Outer half of a toy robot's left forearm, a round sleeve that points forward. Datum: the elbow; y back, the halves meet at z = 0, and this half lies on +z. Fully assembled, it never needs opening.
- The other half has two pins of 2.4 mm, 2.5 mm long, at x = 0, y = −28 and −11.
- The upper arm ends in a tongue 7 mm thick (along y) and 8 mm wide, reaching x = 3. It comes in from −x, where it is wider: on this half its edge runs from z = 4 at x = −1.5 out to z = 11.4 at x = −7.9. A 2.3 mm screw with a 4.4 mm head enters it from behind along y.
- The fist has a round neck with a groove of 13.6 mm radius, from y = −37.3 to −35.15.
- A tab on the fist, 8 mm long (y −29 to −21) and 6.2 mm high, must show through the wall midway between +x and +z.
- 23 N may act on the fist at y = −50.
- 100,000 a year.

The fist's groove can only be gripped by closing two halves round it, so the sleeve is split lengthwise and welded shut. ABS welds well. At the wrist an inner lip of 13.7 mm radius sits in the groove and holds the fist along its axis.

The sleeve is up to 17.8 mm in radius, with walls of about 1.5 mm. Two bosses with 2.55 mm sockets take the other half's pins and line up the seam for welding.

Round the tongue runs a slot 7.22 mm wide, backed by ribs. Behind it the screw's head bears on 2.0 mm of plastic, half of it in each half.

The tab's window lies at 45° to the mould's draw. One of its sides therefore runs nearly parallel to the draw and the other faces the core, so the window needs no slide. It also keeps the fist from rolling.

The part in FreeCAD (millimetres):

```python
"""Forearm outer left."""

import math
import FreeCAD as App
import Part
from FreeCAD import Vector

draft = 0.7  # upright faces lean by 0.5 to 1 degree
clear_d = 2.5
head_room_d = 4.8
boss_d = 4.8
dowel_d, slip = 2.4, 0.15  # moulded locating pins, and the play of pins and bosses in their seats
upper_arm = 27.5
arm_t = 7
arm_hub_r, arm_hub_arc = (7.8, 13.6), (-40, 100)  # the upper arm's hub, about the shoulder: its two radii, and the degrees between which the larger one runs
arm_tongue = [(17, -7.5), (25, -4), (30.5, -4), (30.5, 4), (26, 4), (19.6, 11.4)]  # in the forearm
arm_rib_root = 68  # degrees round the hub
elbow_seat_y = 5.6  # of the screw that holds the forearm on the tongue, from behind
forearm_skin = [(0, -38.5), (15, -37.2), [(17.4, -31.8), (17.8, -26), (17.4, -20.3)], (17, -20), [(17.3, -19.7), (16.3, -11.5), (15.1, -3.5), (13.6, 3), (11.3, 7.6), (7, 9.6), (0, 10)]]
forearm_room = [(0, -40), (13.7, -40), (13.7, -35.3), (14.6, -35.1), [(16, -31.4), (16.3, -26), (15.2, -14.5), (13.6, -3.7), (12.2, 2.5), (10.3, 6.5), (6.7, 8.1), (0, 8.5)]]
forearm_core = [(0, -40), (14.2, -40), (14.2, -36.2), (15, -35.7), [(16.7, -31.6), (17, -26), (15.6, -12), (14.3, -3.6), (12.9, 2.7), (10.8, 7), (6.8, 8.8), (0, 9.2)]]
forearm_pins = [-28, -11]  # they locate its two halves for welding
tab_y = (-29, -21)


def polar(r, angle):
    return r * math.cos(math.radians(angle)), r * math.sin(math.radians(angle))


def inset(corners, by):
    """The outline, which runs counterclockwise, moved inward."""
    points = [Vector(x, y, 0) for x, y in corners]
    moved = []
    for k, p in enumerate(points):
        into = (p - points[k - 1]).normalize()
        out = (points[(k + 1) % len(points)] - p).normalize()
        q = p + Vector(0, 0, 1).cross(into + out) * (by / (1 + into.dot(out)))
        moved.append((q.x, q.y))
    return moved


def sketch(corners):
    """The face inside an outline of corners and curves.

    A list among the corners is a curve through its points."""
    outline = [[Vector(x, y, 0) for x, y in (c if isinstance(c, list) else [c])] for c in corners]
    edges = []
    last = outline[-1][-1]
    for points in outline:
        edges.append(Part.LineSegment(last, points[0]).toShape())
        if len(points) == 3:
            edges.append(Part.Arc(*points).toShape())
        elif len(points) > 3:
            curve = Part.BSplineCurve()
            curve.interpolate(points)
            edges.append(curve.toShape())
        last = points[-1]
    return Part.Face(Part.Wire(edges))


def pad(x0, x1, y0, y1, height, taper):
    """A rectangle raised from z = 0. It narrows by the taper on the way, or widens if it is negative."""
    by = height * math.tan(math.radians(taper))
    wedge = Part.makeWedge(x0, 0, -y1, -y1 + by, x0 + by, x1, height, -y0, -y0 - by, x1 - by)
    return wedge.rotated(Vector(0, 0, 0), Vector(1, 0, 0), 90)


def pad_y(outline, start, end):
    """Extrudes an outline of (x, z) along y."""
    points = [Vector(x, start, z) for x, z in outline]
    return Part.Face(Part.makePolygon(points + points[:1])).extrude(Vector(0, end - start, 0))


def bosses(places, d, height, taper):
    """Round bosses, of diameter d at the start."""
    tip = d / 2 - height * math.tan(math.radians(taper))
    return [Part.makeCone(d / 2, tip, height, Vector(x, y, 0)) for x, y in places]


def hole_y(d, start, end):
    """A hole along the y axis, with its seam below the part."""
    hole = Part.makeCylinder(d / 2, end - start, Vector(0, start, 0), Vector(0, 1, 0))
    return hole.rotated(Vector(0, 0, 0), Vector(0, 1, 0), 90)


def forearm_body(section):
    """Revolves a section of (radius, y) over the upper half."""
    return sketch(section).revolve(Vector(0, 0, 0), Vector(0, -1, 0), 180)


slot_line = [(0, 0), polar(arm_hub_r[1], arm_hub_arc[0]), *arm_tongue[:2], (40, arm_tongue[2][1]), (40, arm_tongue[3][1]), *arm_tongue[4:], polar(arm_hub_r[1], arm_rib_root)]
tab_window = [(14.75, 4), (14.6, 14), (11.5, 16), (6, 10.5)]


def forearm_half():
    """The shell."""
    side, end = arm_t / 2, arm_tongue[2][0] - upper_arm
    ribs = [
        pad(-20, 20, -0.6, 0.6, 20, -0.52),
        pad(-0.6, 0.6, forearm_pins[1], side, 20, -0.52),
        pad(-end - 0.6, end + 0.6, side, elbow_seat_y, 20, -0.52),
        pad(-end - 0.6, end + 0.6, -side - 1.4, -side, 20, -0.52),
    ]
    ribs += bosses([(0, y) for y in forearm_pins], boss_d, 20, -draft)
    inside = ribs[0].multiFuse(ribs[1:]).removeSplitter().common(forearm_body(forearm_core))
    shell = forearm_body(forearm_skin).cut(forearm_body(forearm_room))
    half = shell.fuse(inside).removeSplitter()

    slot = pad(-22, end + 0.15, -side - 0.11, side + 0.11, 12.5, 0.52)
    tongue = pad_y(inset(slot_line, -0.05), -arm_t, arm_t).translated(Vector(-upper_arm, 0, 0))
    half = half.cut(slot.common(tongue))
    half = half.cut(hole_y(clear_d, side, elbow_seat_y))
    return half.cut(hole_y(head_room_d, elbow_seat_y, 12))


part = forearm_half()
for hole in bosses([(0, y) for y in forearm_pins], dowel_d + slip, 13, 0.55):
    part = part.cut(hole)
window = pad_y(tab_window, tab_y[0] - 1, tab_y[1] + 1)
window = window.common(pad(0, 20, tab_y[0] - 0.25, tab_y[1] + 0.25, 20, 0.55))
part = part.cut(window)

result = part.removeSplitter()
Part.show(result)
```
